This deck carries the electronics and screen of a chromatography instrument above its wet pump tower; 800 a year. From the tower's front right corner on the bench (x right, y back, z up, mm), it rests at z=385 on a wall at x=-125 (M4 at x=-113, y=90, 220, 370) and a brace (x=-92, -26, y=62), and meets a hood flank at x=-340.5 (M4 at y=70, 365, z=397), a side rail at x=-7.5 (y=35, 380, z=319) and a rear panel at y=391.5 (x=-320, -30, z=375). The 30 N screen leans back 21 degrees, its back passing y=23 at z=386.5, with M4 screws 200x24 mm apart, centred 60 mm up the slope at x=-174, and two 4 mm pegs 200 mm apart, 43 mm below that centre, on which it hangs until the screws are in; a power supply (holes 50x150 about x=-265, y=230), a controller (100x160 about x=-130, y=230, and a middle pair 100 apart at y=241) and a motor bracket below (x=-204, -152, y=346) join it, two M4 studs (x=-315, -290, y=355) take the earth leads, and bottles press 100 N on its left edge and 100 N on its right.

The left edge hangs 215 mm beyond the wall. A flat 1.5 mm sheet, 362 mm deep, would sag there by 100 x 215³ / (3 x 210,000 x 102) = 15 mm. So the deck is laser-cut from 1.5 mm DC01 steel and its edges are bent up or down, which stiffens it and gives each neighbour a face.

- **Front:** a leaf with a 77 mm leg, bent through 111 degrees, lies against the screen's back and reaches past its upper screws. A 34 mm hole lets the plugs through.
- **Rear:** a 20 mm flange turns down to the rear panel. Like the front leaf it runs on across the wall.
- **Right:** a flange reaches down to z=311.5, as the rail's screws sit at z=319.
- **Left:** a 20 mm flange turns up inside the hood.

Clinch nuts take the screws from hood, rail and rear panel. Press-in standoffs lift the controller 6.5 mm off the steel, and two 20 mm holes with grommets pass the cables. The sheet is powder-coated, but stays bare round the two earth studs, as the coat insulates.

The part in OpenSCAD (millimetres):

```openscad
// Deck.

$fn = 96;

T = 1.5;  // sheet thickness and inside bend radius
BEND = 2 * T;
DEPTH = 393;
HEAD_W = 342;
DECK_Z = 385;
BACK_Y = DEPTH - T;
M4_CLEAR = 4.5;
CLINCH_HOLE = 5.4;
STANDOFF_HOLE = 4.2;
GROMMET_HOLE = 20;
RAIL_T = 7.5;
GROOVE_Z = 319;
SCREEN_W = 350;
SCREEN_D = 27;
SCREEN_TILT = 21;
SCREEN = [1 - SCREEN_W / 2, -42, 293];
Y_SCREW_X = -178;
Y_MOTOR_Y = 359;
MAIN_BOARD = [110, 170];
CONTROLLER = [-130, 230, DECK_Z];
SUPPLY = [-265, 230, DECK_Z];

// Directions of holes
ALONG_X = [0, 90, 0];
ALONG_Y = [90, 0, 0];

function grid(at, w, h) =
    [for (x = [-w / 2, w / 2], y = h > 0 ? [-h / 2, h / 2] : [0]) at + [x, y, 0]];

// Where a level sheet, its top at z, ends if its flange is to lie on the back of the screen.
function behind_screen(z) =
    let (back_y = SCREEN[1] + SCREEN_D * cos(SCREEN_TILT),
         back_z = SCREEN[2] - SCREEN_D * sin(SCREEN_TILT))
    back_y + (z + T - back_z) * tan(SCREEN_TILT) + BEND / cos(SCREEN_TILT);

function bend_point(r, a) = [r * sin(a), T - r * cos(a)];

module pierce(places, d, turn = [0, 0, 0]) {
    for (p = places)
        translate(p) rotate(turn) cylinder(d = d, h = 10, center = true);
}

// A bend and its leg: x leads out of the sheet, y up the leg, z along the edge.
// The origin lies on the inner face; a tail reaches into the sheet.
module flange(length, leg, angle = 90) {
    steps = 32;
    tip = leg * [cos(angle), sin(angle)];
    linear_extrude(length)
        polygon(concat(
            [[-T, 0]],
            [for (i = [0:steps]) bend_point(T, angle * i / steps)],
            [bend_point(T, angle) + tip, bend_point(BEND, angle) + tip],
            [for (i = [steps:-1:0]) bend_point(BEND, angle * i / steps)],
            [[-T, -T]]
        ));
}

x0 = -HEAD_W + T + BEND;
x1 = -RAIL_T - BEND;
y0 = behind_screen(DECK_Z + T);
y1 = BACK_Y - BEND;
top = DECK_Z + T;

difference() {
    union() {
        translate([x0, y0, DECK_Z]) cube([x1 - x0, y1 - y0, T]);

        // carries the screen
        translate([x1 - 35, y0, top]) rotate([90, 0, -90])
            flange(x1 - x0 - 70, 77, 90 + SCREEN_TILT);
        // left
        translate([x0, 58, top]) rotate([90, 0, 180])
            flange(y1 - 3 - 58, 17);
        // right
        translate([x1, 28, DECK_Z]) rotate([-90, 0, 0])
            flange(y1 - 2 - 28, 72);
        // back
        translate([x1 - 8, y1, DECK_Z]) rotate([-90, 0, 90])
            flange(x1 - x0 - 11, 17);
    }

    // Clinch nuts: rail, rear panel, hood
    pierce([for (y = [35, 380]) [-RAIL_T - T, y, GROOVE_Z]], CLINCH_HOLE, ALONG_X);
    pierce([for (x = [-320, -30]) [x, DEPTH - 2 * T, 375]], CLINCH_HOLE, ALONG_Y);
    pierce([for (y = [70, 365]) [-HEAD_W + 2 * T, y, 397]], CLINCH_HOLE, ALONG_X);

    // M4 screws: tower wall, brace, motor bracket, supply
    pierce([for (y = [90, 220, 370]) [-113, y, top]], M4_CLEAR);
    pierce([for (x = [-92, -26]) [x, 62, top]], M4_CLEAR);
    pierce([for (x = [-26, 26]) [Y_SCREW_X + x, Y_MOTOR_Y - 13, top]], M4_CLEAR);
    pierce(grid(SUPPLY, 50, 150), M4_CLEAR);

    // Screen: screws, pegs and cable
    translate(SCREEN) rotate([90 - SCREEN_TILT, 0, 0]) {
        pierce(grid([0, 171, -SCREEN_D - T], 200, 24), M4_CLEAR);
        pierce(grid([0, 128, -SCREEN_D], 200, 0), M4_CLEAR);
        pierce([[0, 150, -SCREEN_D]], 34);
    }

    // Controller standoffs
    pierce(grid(CONTROLLER, MAIN_BOARD[0] - 10, MAIN_BOARD[1] - 10), STANDOFF_HOLE);
    pierce(grid(CONTROLLER + [0, 11, 0], MAIN_BOARD[0] - 10, 0), STANDOFF_HOLE);

    // Earths
    pierce([[-290, 355, DECK_Z], [-315, 355, DECK_Z]], 4);

    // Grommets
    pierce([[-45, 230, DECK_Z], [-232, 362, DECK_Z]], GROMMET_HOLE);
}
```
